Please design the road wheel for a pupil-built solar car: 200,000 a year, the same at all four corners.

The datum is the end of the axle, a plain steel rod of 1.99 to 2.02 mm with a 0.3 mm chamfer. The wheel is pushed on by hand, must stop by itself with its tread centred on the datum, and must run true. It drives through this fit: 0.47 mN m at most.

At one corner a drive gear of 23.2 mm diameter shares the axle and must clear the floor by at least 3 mm. The end of its hub, 5.35 mm across, lies 9.4 mm inboard of the datum and has to lean on the wheel. There may be a small gate scar round its bore.

Loads are 15 N upward at the tread and 30 N inward on the outer face. The motor can barely push the car, so any bump on the tread counts. The axles are 60 mm long, and the whole car must stay within 68.5 mm width.

ABS gives a light, tough moulding. At 30 mm diameter the gear clears the floor by 3.4 mm. The wheel is an 8.4 mm wide cup with a 1.6 mm web, six spokes and a rib about 1 mm thick behind each.

The mould parts round the middle of the tread. There I put a bead 0.3 mm wide and 0.1 mm high, so the wheel rolls on an even line. The gate sits on the centre button, away from the tread.

The hub reaches 9.4 mm inboard to back up the gear, and its length keeps the wheel square. Only 1.6 mm of the bore grips, at 1.95 mm; the rest slides, from 2.04 mm upward, which limits the push. A cone behind the grip stops the axle's chamfer. The 0.7 mm chamfer at the mouth leads the rod in and clears the gear's scar.

The part in build123d (millimetres):

```python
"""Wheel."""

from math import radians, tan
from build123d import *

DRAFT = 1.0
AXLE_D = 2.0
AXLE_CHAMFER = 0.3
GRIP_D, GRIP_L = AXLE_D - 0.05, 1.6  # the wheel is tight on this short land only
GUIDE_PLAY, GUIDE_STEP = 0.04, 0.2  # the rest of its bore slides, and keeps it square
GUIDE_D = AXLE_D + GUIDE_PLAY
WHEEL_D, WHEEL_W = 30.0, 8.4
TREAD_BLOCKS, TREAD_ROWS = 72, 3  # blocks round the wheel, rows on each side of the middle
TREAD_STEP, TREAD_DEPTH, TREAD_GROOVE = 0.2, 0.15, 0.45  # each row lies under the last one's grooves, which crowns the tread
SEAM_W, SEAM_H = 0.3, 0.1  # the wheel runs on this bead round the parting line
RIM_BORE, SHOULDER_W, SHOULDER_R, ROOT_R = 26.8, 0.6, 0.4, 0.5
WEB_T = 1.6
FACE_D, FACE_SINK = 24.4, 0.3
FACE_GROOVE_W, FACE_GROOVE_DEPTH = 0.6, 0.3
SPOKES, SPOKE_W = 6, 2.2
OPENING_IN, OPENING_OUT, OPENING_R, OPENING_BEVEL = 5.0, 10.2, 1.0, 0.3
DIMPLE_D, DIMPLE_PCD = 1.1, 7.6
BUTTON_D = 3.0  # level with the rim; it takes the gate, which on the tread would leave a stub to roll over
HUB_D, HUB_L = 5.2, 9.4  # the length counts from the middle of the tread
HUB_CORE_D = AXLE_D - 2 * AXLE_CHAMFER  # beyond the axle's end
MOUTH_CHAMFER = 0.7  # leads the axle in, and clears the gear's gate scar
FACE_Z = WHEEL_W / 2 - FACE_SINK
FLOOR_Z = FACE_Z - WEB_T
RIB_T = 0.9  # the least wall that ABS fills
RIB_AT_HUB, RIB_KNEE, RIB_AT_RIM = -4.0, (5.5, -1.5), -3.6
SLOPE = tan(radians(DRAFT))

half = WHEEL_W / 2
row_w = (half - SHOULDER_W - SEAM_W / 2) / TREAD_ROWS
crown_r = WHEEL_D / 2 - SEAM_H
rows = [(crown_r - row * TREAD_STEP, SEAM_W / 2 + row * row_w) for row in range(TREAD_ROWS)]
tyre_r = crown_r - TREAD_ROWS * TREAD_STEP
steps = [point for r, z in rows for point in ((r, z), (r - row_w * SLOPE, z + row_w))]
tread = [(WHEEL_D / 2, SEAM_W / 2), *steps, (tyre_r, half - SHOULDER_W), (tyre_r, half)]
rim_r = RIM_BORE / 2 - (half + FLOOR_Z) * SLOPE
hub_r = HUB_D / 2 + (HUB_L + FLOOR_Z) * SLOPE
seat_z, grip_z = (GRIP_D - HUB_CORE_D) / 2, AXLE_CHAMFER + GRIP_L
mouth_r = GUIDE_D / 2 + (HUB_L - MOUTH_CHAMFER - grip_z) * SLOPE / 2
with BuildPart() as wheel:
    # Cup with its seam, stepped tread, sunk face and button, and the hub; the axle's chamfer stops on the cone in the bore
    with BuildSketch(Plane.XZ) as cup:
        Polygon((0, FLOOR_Z), (HUB_CORE_D / 2 - FLOOR_Z * SLOPE, FLOOR_Z), (HUB_CORE_D / 2, 0), (GRIP_D / 2, -seat_z),
                (GRIP_D / 2, -grip_z), (GUIDE_D / 2, -grip_z - GUIDE_STEP), (mouth_r, MOUTH_CHAMFER - HUB_L), (mouth_r + MOUTH_CHAMFER, -HUB_L),
                (HUB_D / 2, -HUB_L), (hub_r, FLOOR_Z), (rim_r, FLOOR_Z), (RIM_BORE / 2, -half), *[(r, -z) for r, z in tread[::-1]], *tread,
                (FACE_D / 2, half), (FACE_D / 2, FACE_Z), (BUTTON_D / 2, FACE_Z), (BUTTON_D / 2, half), (0, half), align=None)
        for corner, radius in (((hub_r, FLOOR_Z), ROOT_R), ((rim_r, FLOOR_Z), ROOT_R), ((tyre_r, half), SHOULDER_R)):
            fillet(cup.vertices().sort_by_distance((*corner, 0))[0], radius)
    revolve(axis=Axis.Z)
    # A rib behind each spoke
    with BuildPart(mode=Mode.PRIVATE) as rib:
        with BuildSketch(Plane.XY.offset(FLOOR_Z)):
            with Locations((AXLE_D, 0)):
                Rectangle(RIM_BORE / 2 + TREAD_DEPTH - AXLE_D, RIB_T + HUB_L * SLOPE, align=(Align.MIN, Align.CENTER))
        extrude(amount=-half - FLOOR_Z, taper=DRAFT / 2)
        with BuildSketch(Plane.XZ):
            Polygon((AXLE_D, -HUB_L), (WHEEL_D / 2, -HUB_L), (WHEEL_D / 2, RIB_AT_RIM), (RIM_BORE / 2, RIB_AT_RIM),
                    RIB_KNEE, (AXLE_D, RIB_AT_HUB), align=None)
        extrude(amount=RIB_T, both=True, mode=Mode.SUBTRACT)
    with PolarLocations(0, SPOKES):
        add(rib.part)
    # Two ring grooves and six dimples in the face
    with BuildSketch(Plane.XY.offset(FACE_Z)):
        Circle(FACE_D / 2)
        Circle(FACE_D / 2 - FACE_GROOVE_W, mode=Mode.SUBTRACT)
        Circle(BUTTON_D / 2 + FACE_GROOVE_W)
        Circle(BUTTON_D / 2, mode=Mode.SUBTRACT)
        with PolarLocations(DIMPLE_PCD / 2, SPOKES, start_angle=180 / SPOKES):
            Circle(DIMPLE_D / 2)
    extrude(amount=-FACE_GROOVE_DEPTH, mode=Mode.SUBTRACT)
    # Openings between the spokes
    with BuildSketch(Plane.XY.offset(FACE_Z)) as openings:
        Circle(OPENING_OUT)
        RegularPolygon(OPENING_IN, SPOKES, major_radius=False, mode=Mode.SUBTRACT)
        with PolarLocations(OPENING_OUT, SPOKES):
            Rectangle(2 * OPENING_OUT, SPOKE_W, mode=Mode.SUBTRACT)
        fillet(openings.vertices(), OPENING_R)
    extrude(amount=-WEB_T, taper=DRAFT, mode=Mode.SUBTRACT)
    rims = wheel.edges().filter_by_position(Axis.Z, FACE_Z, FACE_Z)
    chamfer([e for e in rims if OPENING_IN - OPENING_BEVEL < Vector((e @ 0.5).X, (e @ 0.5).Y).length < OPENING_OUT + OPENING_BEVEL], OPENING_BEVEL)
    # Tread grooves, each row half a pitch on from its neighbour
    with BuildPart(mode=Mode.PRIVATE) as groove:
        with BuildSketch(Plane.XY.offset(row_w)):
            with Locations((-row_w * SLOPE, 0)):
                Rectangle(2 * TREAD_DEPTH, TREAD_GROOVE, align=(Align.MIN, Align.CENTER))
        extrude(amount=-row_w, taper=DRAFT)
    with PolarLocations(0, TREAD_BLOCKS):
        with Locations([Rot(0, 0, (row + side + 1) % 2 * 180 / TREAD_BLOCKS) * Rot(180 * side, 0, 0) * Pos(r - TREAD_DEPTH, 0, z)
                        for side in (0, 1) for row, (r, z) in enumerate(rows)]):
            add(groove.part, mode=Mode.SUBTRACT)

result = wheel.part
```
